This plate is the backbone of a small racing quadcopter: it lies on the roots of four rotor arms and carries everything inside the body. From the craft's centre, x right and y forward, M3 screws pass through to posts at (±20.3, ±20.3) and (±16, -64), and two more M3 screws come up from below at (±20, 0) and must find a thread. Control boards stand on M2 screws on a 20 mm square about the centre. Bays at y = 35 and y = -42.3 each need M2 holes on a 20 mm square, plus a 25.5 mm square for M2 in front and M1.6 behind. The camera cage takes M2 screws at (±13.5, 57.3) and (±13.5, 65.2), and closes the space ahead of y = 69.8. Each arm brings 11 N of lift, 61.8 mm out from its post. Low mass and price matter, carbon fibre is not available, and 1,500 are needed a year.

The plate has to tie many hole patterns together at little mass and cost, so it is a flat routed piece of 2 mm phenolic laminate, about 139 mm long and 51 mm wide. Two millimetres also suits press nuts with a 1.9 mm shank. These go into 4.2 mm holes for the side screws and 3.2 mm holes for the board screws, so nobody has to hold a nut against the plate.

The outline swells round the arm posts and side screws, leaving about 5 mm from each post's centre to the edge, where the arms' bending moment of 11 N x 61.8 mm = 0.68 N m comes in. Elsewhere it narrows. Eight windows with rounded corners take out sheet between the hole patterns. What remains in each bay is an X-shaped web, and the bay's mounting holes lie on its legs. All holes are plain and square to the sheet, so the plate is cut from one side.

CAD program (CadQuery, mm):

```python
"""Middle plate."""

import math

import cadquery as cq

PLATE_T = 2
QUARTERS = [(1, 1), (-1, 1), (-1, -1), (1, -1)]  # front right, front left, rear left, rear right
SIDES = (1, -1)
POST_XY, TAIL_X, TAIL_Y, SIDE_X = 20.3, 16, -64, 20
ARM_POSTS = [(sx * POST_XY, sy * POST_XY) for sx, sy in QUARTERS]
TAIL_POSTS = [(s * TAIL_X, TAIL_Y) for s in SIDES]
SIDE_SCREWS = [(s * SIDE_X, 0) for s in SIDES]
M3_CLEAR = 3.2
M2_CLEAR = 2.2
M16_CLEAR = 1.8
M3_NUT_HOLE = 4.2
M2_NUT_HOLE = 3.2
STACK_PITCH, VIDEO_PITCH = 20, 25.5  # the standard 20 x 20 and 25.5 x 25.5 board patterns
FRONT_BAY_Y, REAR_BAY_Y = 35, -42.3
MOUNT_X = 13.5
CAGE_YS = (65.2, 57.3)
MID_EDGE = [(0, 67.4, 40), (10, 68.2, 5), (15.6, 68.2, 1.2), (17.4, 69.2, 0.6), (18, 49, 120), (23, 27, 12),
            (25.8, 20.3, 6), (22.6, 10, 14), (26, 0, 8), (22.6, -10, 14), (25.8, -20.3, 6), (20.5, -35, 40), (20.9, -55, 40),
            (22.3, -71.8, 5.6), (7, -67.5, 25)]
MID_WINDOWS = [[(10, 59, 1.1), (10, 51, 1.1), (0, 41, 1.1)], [(0, 29.4, 1.1), (6.2, 23.8, 1.1)],
               [(12.5, -26.5, 1.1), (0, -36, 1.1)], [(0, -47.6, 1.1), (14.6, -61.5, 1.6)]]
MID_SIDE_WINDOWS = [[(13.6, 43.4, 1.1), (17.8, 24.8, 1.1), (7, 36, 1.1)], [(17.8, -27, 1.1), (14.8, -50.6, 1.1), (6, -41.5, 1.1)]]


def corners(points):
    """A closed outline from corners (x, y, radius)."""
    spots = [cq.Vector(x, y) for x, y, _ in points]
    outline = cq.Workplane("XY")
    for i, (_, _, radius) in enumerate(points):
        corner = spots[i]
        back = (spots[i - 1] - corner).normalized()
        ahead = (spots[(i + 1) % len(spots)] - corner).normalized()
        half_angle = back.getAngle(ahead) / 2
        reach = radius / math.tan(half_angle)
        start = corner + back * reach
        middle = corner + (back + ahead).normalized() * (radius / math.sin(half_angle) - radius)
        end = corner + ahead * reach
        outline = outline.lineTo(start.x, start.y) if i else outline.moveTo(start.x, start.y)
        outline = outline.threePointArc((middle.x, middle.y), (end.x, end.y))
    return outline.close()


def mirrored(points):
    return [(-x, y, r) for x, y, r in reversed(points) if x]


def both_halves(half):
    return corners(half + mirrored(half))


def square(pitch, y=0):
    return [(sx * pitch / 2, y + sy * pitch / 2) for sx, sy in QUARTERS]


plate = both_halves(MID_EDGE).extrude(PLATE_T)
for window in MID_WINDOWS:
    plate = plate.cut(both_halves(window).extrude(PLATE_T))
for window in MID_SIDE_WINDOWS:
    for side in (window, mirrored(window)):
        plate = plate.cut(corners(side).extrude(PLATE_T))

result = (
    plate.faces(">Z").workplane(origin=(0, 0, 0))
    .pushPoints(ARM_POSTS + TAIL_POSTS).hole(M3_CLEAR)
    .pushPoints(SIDE_SCREWS).hole(M3_NUT_HOLE)
    .pushPoints(square(STACK_PITCH)).hole(M2_NUT_HOLE)
    .pushPoints([p for y in (FRONT_BAY_Y, REAR_BAY_Y) for p in square(STACK_PITCH, y)] + square(VIDEO_PITCH, FRONT_BAY_Y))
    .hole(M2_CLEAR)
    .pushPoints([(s * MOUNT_X, y) for s in SIDES for y in CAGE_YS]).hole(M2_CLEAR)
    .pushPoints(square(VIDEO_PITCH, REAR_BAY_Y)).hole(M16_CLEAR)
)
```
